This piece is the fixed abutment of a track tensioner: an M12 screw runs through it and pushes the rear idler backward.

- Datum: y to the rear from a point 100 mm ahead of the hull's middle, z up from the floor, x from the middle of the track frame.
- Screw: along y, at x = 0, z = 118; it is turned from the front, and a lock nut bears on the block's front face.
- Frame: two steel plates with inner faces at x = ±20.47. Around the screw they cover y = 335 to 382, from z = 90 upward.
- Idler: its housing comes forward to y = 385.
- Load: 17 kN forward along the screw, when the track stalls.
- Mud and water. Two per robot, 80 a year.

The block has to carry 17 kN from a thread into two plates, so I weld it between them and tap it.

It is laser-cut from 12.7 mm S355 plate, which welds to the frame, and needs no machining but the M12 thread. Over 12.7 mm the thread shears on roughly π × 10.9 × 12.7 / 2 = 217 mm², so 78 MPa. A loose nut in a pocket would need the same plate and could fall out.

It is 40.74 wide, which leaves 0.1 on each side for fitting before the weld. Its 44 mm of height, even about the screw, gives each side a long weld and stays inside the plates, from z = 96 to 140.

The front face is flush with the plates' front edge at y = 335, so a spanner reaches the lock nut. The rear face, at 347.7, leaves the idler its full way forward.

CAD program (FreeCAD, mm):

```python
"""Jack block."""

import FreeCAD as App
import Part
from FreeCAD import Vector

Y = Vector(0, 1, 0)
T10 = 9.53
T13 = 12.7
FIT_UP = 0.1  # play between pieces that are welded
BELT_T = 10
BAR_H = 18
IDLER_D = 180
REAR_IDLER = (439, BAR_H + BELT_T + IDLER_D / 2)
FRAME_W = 60
JACK_Y = 335


def rod(a, b, d):
    a, b = Vector(a), Vector(b)
    return Part.makeCylinder(d / 2, (b - a).Length, a, b - a)


def block(x0, x1, y0, y1, z0, z1):
    return Part.makeBox(abs(x1 - x0), abs(y1 - y0), abs(z1 - z0), Vector(min(x0, x1), min(y0, y1), min(z0, z1)))


def holes(shape, points, way, d, depth=20):
    """Holes through a wall, reaching depth to each side of their points."""
    return shape.cut([rod(Vector(p) - way * depth, Vector(p) + way * depth, d) for p in points])


nut = block(T10 + FIT_UP - FRAME_W / 2, FRAME_W / 2 - T10 - FIT_UP, JACK_Y, JACK_Y + T13, REAR_IDLER[1] - 22, REAR_IDLER[1] + 22)
nut = holes(nut, [(0, JACK_Y, REAR_IDLER[1])], Y, 12)

result = nut
Part.show(result)
```
